A ring is needed to hold a round plastic cap onto the end of a robot's housing. The housing's end face is z = 0. It is Ø188 outside and has four M3 threads, 7 mm deep, on Ø177, the first at 45°.

The cap lies on that face. Its edge is Ø184.2 and 2.5 mm thick, with slots where the screws pass. Its middle, Ø152.2, rises to z = 5 and stays visible. The cap carries an O-ring in the housing's bore, which tries to push it out a little, so its edge must be held all round.

People brush past, and straps are dragged over the arm: no screw head or sharp edge may stand out. The ring will be scuffed in use and has to be cheap to change. With three to an arm, that is 1800 a year.

The ring has an L-shaped section. Its outer rim, 1.5 mm wide, stands on the housing and is flush with it at Ø188. Its flat part reaches in over the cap's edge to a bore of Ø153, which leaves 0.4 mm all round the cap's raised middle.

The flat part begins at z = 2.5, exactly the thickness of the cap's edge. The screws therefore press on the cap and aren't left to bend the ring over a gap. It is 2.5 thick, so the top lies at z = 5, level with the cap.

Four countersunk holes take M3 heads of Ø6.7. The cone is 1.7 deep, which leaves 0.8 mm of straight hole under it, and the heads end up flush. The outer edge is rounded to 0.6 so that straps slide off.

It is moulded in ABS: 1800 a year pay for a simple tool without slides, and the inner and outer faces lean slightly to come out of it.

The part in OpenSCAD (millimetres):

```openscad
// Shoulder cap ring.

$fn = 360;

CLEARANCE = 3.4;  // for M3
SUNK_HEAD = 2.24;  // ISO 10642, in diameters

d = 188;
lid = 5;  // thickness of the cap ring
window = 153;  // bore of the cap ring
cap_circle = 177;
cap_m = 3;
cap_wall = 2.5;

// Diameter and thickness of the room under the ring for the cap's edge, which is 0.8 smaller across.
room_d = d - 3;
room_t = lid - cap_wall;

draft = 0.1;  // of the walls, in radius
rim_r = 0.6;  // rounds the outer top edge
eps = 0.01;

module half_section() {
    slope = atan(draft / lid);
    rim_z = lid - rim_r;
    rim_x = d / 2 - draft * rim_z / lid - rim_r / cos(slope);
    steps = 16;

    polygon(concat(
        [
            [window / 2, room_t],
            [room_d / 2, room_t],
            [room_d / 2 + 0.05, 0],
            [d / 2, 0]
        ],
        [
            for (i = [0 : steps])
                let (a = slope + (90 - slope) * i / steps)
                [rim_x + rim_r * cos(a), rim_z + rim_r * sin(a)]
        ],
        [[window / 2 + 0.05, lid]]
    ));
}

// A countersunk screw hole, down from z = 0
module sunk_hole() {
    sink_r = SUNK_HEAD * cap_m / 2;

    translate([0, 0, -cap_wall - eps])
        cylinder(h = cap_wall + 2 * eps, d = CLEARANCE, $fn = 96);
    translate([0, 0, -sink_r])
        cylinder(h = sink_r + eps, r1 = 0, r2 = sink_r + eps, $fn = 96);
}

module cap_ring() {
    difference() {
        rotate_extrude() half_section();
        for (a = [45 : 90 : 315])
            rotate([0, 0, a])
                translate([cap_circle / 2, 0, lid])
                    sunk_hole();
    }
}

cap_ring();
```
